A 5-inch freestyle quadcopter needs a propeller that turns anticlockwise, seen from above.

- Diameter 127 mm; the next propeller's axis is 136 mm away.
- Lift 7 N at about 27,000 rpm. The motor gives 0.075 N m at most, and only in bursts.
- The motor offers a flat seat 8.4 mm across, a 1.5 mm pin 4 mm high in its middle, and two M2 threads 5 mm apart. The M2 x 8 screws should reach 3 mm into them.
- The motor's 24.4 mm rim turns with it, 0.6 mm below the seat.
- It hits branches and ground, and should bend before it breaks.
- It must run in balance as it comes, with no hand work on the blades.
- 1,000 a year.

Twisted blades that must match each other without hand work call for injection moulding, and the knocks call for polycarbonate, which bends a long way before it breaks.

Two blades keep the torque low. Their chord is greatest, 14 mm, at a radius of 21 mm. From there outwards the twist flattens; between radii of 36 and 56 mm it gives a pitch of roughly 70 to 75 mm. Thickness falls from about 2 mm beside the hub to 1 mm at the tip, as the bending load falls. A thinner tip would waste less power. Lift and torque are still to be tested.

The hub is an oval, 11 x 8.6 mm, with its length along the screws and blades. At 5 mm thick it leaves the screws their 3 mm of thread. It has 1 degree of draft both ways from its middle, where the mould parts.

The gate sits in a well 0.7 mm deep under the hub, so its stub can't touch the motor; a second well opposite keeps the balance.

The part in CadQuery (millimetres):

```python
"""Propeller CCW."""

import math
import cadquery as cq

M2_HOLE = 2.2
STUB_D = 1.5
PROP_SCREWS = 5  # T-mount: two M2 threads beside a 1.5 pin
HUB_L, HUB_W, HUB_T, HUB_HOLE, DRAFT = 11, 8.6, 5, M2_HOLE, 1
GATE_Y, GATE_WELL, GATE_DEPTH, GATE_DRAFT = 2.4, 2.2, 0.7, 15  # the gate's stub stays in a well under the hub, clear of the bell; a second well keeps the balance
BLADE_WALL, BLADE_EDGE = 1, 0.4
BLADE = [(3.5, 2.5, 1.3, -2.5, -1.2, 2.2, 0.1), (7, 3.6, 1.6, -3.7, -1.4, 2, 0.2), (11, 5.1, 2.2, -5.2, -1.9, 1.7, 0.4), (15.5, 6.5, 2.8, -6.1, -2.2, 1.5, 0.6),
         (21, 7.0, 2.9, -6.1, -2.2, 1.35, 0.7), (28, 6.8, 2.5, -5.6, -1.8, 1.2, 0.7), (36, 6.2, 2.1, -4.9, -1.35, 1.15, 0.6), (44, 5.4, 1.7, -4.2, -0.9, 1.05, 0.5),
         (51, 4.6, 1.4, -3.6, -0.5, 1, 0.4), (56.5, 3.9, 1.2, -3.2, -0.2, 1, 0.3), (60.5, 3.3, 1.05, -2.9, 0, 1, 0.2), (62.3, 2.6, 0.9, -2.8, 0, 1, 0.2), (63.5, 0.3, 0.6, -2.8, 0.1, 1, 0.1)]
BLADE_STEPS = (0, 0.05, 0.13, 0.3, 0.5, 0.7, 0.87, 0.95, 1)  # along the chord


def blade_section(row, lift):
    """Points (x, y, z) across a blade, from its trailing edge to its leading edge: lift is 1 on its back, -1 on its face, 0 between them."""
    radius, lead_y, lead_z, trail_y, trail_z, thick, camber = row
    points = []
    for s in BLADE_STEPS:
        wall = BLADE_EDGE + (BLADE_WALL - BLADE_EDGE) * (4 * s * (1 - s)) ** 0.15  # rounded off to both edges
        belly = (thick - BLADE_WALL) * math.sqrt(2.6 * s * math.sqrt(1 - s))  # thickest at a third of the chord
        z = trail_z + (lead_z - trail_z) * s + camber * 4 * s * (1 - s) + lift * (wall + belly) / 2
        points.append(cq.Vector(radius, trail_y + (lead_y - trail_y) * s, HUB_T / 2 + z))
    return points


def make_propeller_ccw():
    sections = []
    for row in BLADE:
        back, face = blade_section(row, 1), blade_section(row, -1)
        skins = [cq.Edge.makeSpline(points, parameters=list(BLADE_STEPS)) for points in (back, face)]
        sections.append(cq.Wire.assembleEdges([skins[0], cq.Edge.makeLine(back[-1], face[-1]), skins[1], cq.Edge.makeLine(face[0], back[0])]))
    blade = cq.Workplane(obj=cq.Solid.makeLoft(sections))

    # an oval hub, drafted both ways from its middle
    lean = HUB_T * math.tan(math.radians(DRAFT))
    hub = (
        cq.Workplane("XY")
        .ellipse((HUB_L - lean) / 2, (HUB_W - lean) / 2)
        .workplane(offset=HUB_T / 2)
        .ellipse(HUB_L / 2, HUB_W / 2)
        .workplane(offset=HUB_T / 2)
        .ellipse((HUB_L - lean) / 2, (HUB_W - lean) / 2)
        .loft(ruled=True)
    )

    holes = (
        cq.Workplane("XY")
        .circle((STUB_D + 0.1) / 2)
        .pushPoints([(-PROP_SCREWS / 2, 0), (PROP_SCREWS / 2, 0)])
        .circle(HUB_HOLE / 2)
        .extrude(HUB_T, taper=-0.6)
    )
    wells = (
        cq.Workplane("XY")
        .pushPoints([(0, -GATE_Y), (0, GATE_Y)])
        .circle(GATE_WELL / 2)
        .extrude(GATE_DEPTH, taper=GATE_DRAFT)
    )
    return (
        hub.union(blade)
        .union(blade.rotate((0, 0, 0), (0, 0, 1), 180))
        .cut(holes)
        .cut(wells)
    )


result = make_propeller_ccw()
```
